- Upright side plate of a box beam in a 10 t rail cart. Two such plates, 200 mm apart, form a beam with flat flanges between them; two beams carry the cart.
- Datum: mid-length, at the deck's underside. The plate runs to end frames at ±1,785 mm.
- Axles at ±1,300, 339 below the datum. Their bearing boxes seat under a pad whose upper face is 197 below, from ±1,153 to ±1,463, and against a pad at ±1,153. The upper pad has M20 threads at ±1,430, tapped through after welding.
- Two tubes, 180 x 80, cross at ±570, undersides 160 below; they may be slightly oversize and bowed. A duct of the same section crosses at +290, underside 364 below.
- Room: 439 below the datum.
- Load per beam: 49 kN at the middle and 17 kN spread; 42.6 kN up at a wheel.
- 240 a year, indoors.

The plate is long, flat and full of openings, so it is laser-cut from 10 mm S235, which welds readily.

It is 400 mm deep. At the duct, the worst opening near mid-span, the two webs alone would see about 88 MPa from 28 kN m; the flanges lower that.

Both ends are notched for the bearing boxes, leaving 197 mm of web. A 20 mm relief hole at each notch corner avoids a sharp corner and leaves 187 mm. There 42.6 kN x 147 mm gives 107 MPa if one web takes it all.

The tube slots are 184 x 83 mm. Their floors lie at the tubes' undersides, so the tubes rest on steel, and the play for oversize and bow is above and beside them.

A scallop 40 mm long and 8 mm deep over each pad's inner M20 thread stops the weld short and lets the tap run out.

The model, in build123d:

```python
"""Beam web. x runs along the cart from mid-length, and y is the height above the floor: the deck's underside, the datum, is y = 509."""

from build123d import *

LENGTH = 3600
TREAD_R, FLANGE_R = 150, 170  # wheel
RAIL_TOP = FLANGE_R - TREAD_R
DECK_Z = RAIL_TOP + 500
AXLE_Y, AXLE_Z = 1300, FLANGE_R  # wheelbase 2600
ENDS = (-1, 1)
TREAD_T = 3
DECK_T = 8  # load plate under the chequer
FRAME_TOP = DECK_Z - TREAD_T - DECK_T
SKIRT_T = 5
FORK_Y = 570
FORK_Z = 389
PLATE = 10
FRAME_Y = LENGTH / 2 - SKIRT_T
BEAM_Y = FRAME_Y - PLATE
BEAM_DEPTH = 400
BEAM_Z = FRAME_TOP - BEAM_DEPTH
FORK_TUBE = (180, 80, 8)
FORK_PLAY = (4, 3)
DUCT_Y = 290
DUCT_Z = 185
BOX_TOP = 115
BOX_BACK = 120
EAR_SCREW = 130
SEAT_T = 25
SEAT_SHIM = 2
TAP_RELIEF = (40, 16)  # scallop in the web over the top pad's inner thread: the seam stops short, and the tap runs out
NOTCH_Y, NOTCH_Z = AXLE_Y - BOX_BACK - SEAT_SHIM - SEAT_T, AXLE_Z + BOX_TOP + SEAT_SHIM + SEAT_T


def window(x0, y0, x1, y1, radius=0, mode=Mode.SUBTRACT):
    with Locations(((x0 + x1) / 2, (y0 + y1) / 2)):
        if radius:
            RectangleRounded(abs(x1 - x0), abs(y1 - y0), radius, mode=mode)
        else:
            Rectangle(abs(x1 - x0), abs(y1 - y0), mode=mode)


def blank(x0, y0, x1, y1):
    window(x0, y0, x1, y1, mode=Mode.ADD)


def holes(d, points):
    with Locations(*points):
        Circle(d / 2, mode=Mode.SUBTRACT)


with BuildPart() as web:
    with BuildSketch():
        blank(-BEAM_Y, NOTCH_Z, BEAM_Y, FRAME_TOP)
        blank(-NOTCH_Y, BEAM_Z, NOTCH_Y, NOTCH_Z)
        holes(20, [(e * NOTCH_Y, NOTCH_Z) for e in ENDS])  # relief in the wheel notch
        with Locations(*[(e * (AXLE_Y + EAR_SCREW), NOTCH_Z) for e in ENDS]):
            SlotOverall(*TAP_RELIEF, mode=Mode.SUBTRACT)
        with Locations((-FORK_Y, FORK_Z), (FORK_Y, FORK_Z), (DUCT_Y, DUCT_Z)):
            with Locations((0, FORK_PLAY[1] / 2)):  # the tubes lie on the floor of their slots
                RectangleRounded(FORK_TUBE[0] + FORK_PLAY[0], FORK_TUBE[1] + FORK_PLAY[1], 12, mode=Mode.SUBTRACT)
    extrude(amount=PLATE / 2, both=True)

result = web.part
```
